Two posts hold up the front of a robot's deck, close to a screen mast that people may push.

- Stands on a 6 mm steel shelf and carries a 6 mm aluminium deck plate, whose underside is 186 mm above the shelf's top.
- Held through a 5.5 mm hole in each plate, on the post's axis. The screws are M5 × 16, put in from outside; the upper one is countersunk.
- Passes through a 15 mm hole in a plastic cover and a 14 mm hole in a corner piece below it.
- Load from a 200 N push on the screen: up to 550 N along the post, pull or push, and 20 N sideways.
- Dry, indoors, out of sight.
- 200 a year.

The load is small and the length is given, so the post can be a piece of bright 12 mm bar, 186 mm long, faced and tapped at both ends. Nothing is turned on its outside.

At 12 mm it clears the 14 mm hole by 1 mm all round and leaves 3.5 mm of metal round an M5 thread. The threaded section is 93 mm², so 550 N makes 6 MPa. The 20 N sideways does more: even if one end were free, 20 N × 186 mm on a section modulus of 164 mm³ makes 23 MPa. Together that is 29 MPa, and 6061-T6 yields at about 240 MPa. Buckling starts near 20 kN. Aluminium 6061 is ample and needs no coating indoors.

Each screw passes 6 mm of plate and reaches 10 mm into the post. The threads are 13 mm deep, so a screw clamps before it bottoms. The tap drill goes another 2.4 mm for the tap's lead. A 0.5 mm chamfer at each end removes the burr and keeps the faces flat on the plates.

The part in FreeCAD (millimetres):

```python
"""Deck pillar."""

import FreeCAD as App
import Part
from FreeCAD import Vector

DECK_TOP, DECK_T = 300, 6
DECK_Z = DECK_TOP - DECK_T
CASTER_H = 102
SHELF_T = 6
SHELF_TOP = CASTER_H + SHELF_T
PITCH = {3: 0.5, 4: 0.7, 5: 0.8, 6: 1, 8: 1.25, 12: 1.75}
UP = Vector(0, 0, 1)
DOWN = Vector(0, 0, -1)


def drill(body, spot, direction, d, depth):
    return body.cut(Part.makeCylinder(d / 2, depth, spot, direction))


def tap(body, spot, direction, m, depth):
    """A blind thread, with its tap drill three pitches deeper."""
    body = drill(body, spot, direction, m, depth)
    return drill(body, spot, direction, round(m - PITCH[m], 1), depth + 3 * PITCH[m])


d = 12
length = DECK_Z - SHELF_TOP

post = Part.makeCylinder(d / 2, length)
post = post.makeChamfer(0.5, [e for e in post.Edges if isinstance(e.Curve, Part.Circle)])
post = tap(post, Vector(0, 0, length), DOWN, 5, 13)
post = tap(post, Vector(0, 0, 0), UP, 5, 13)

result = post
Part.show(result)
```
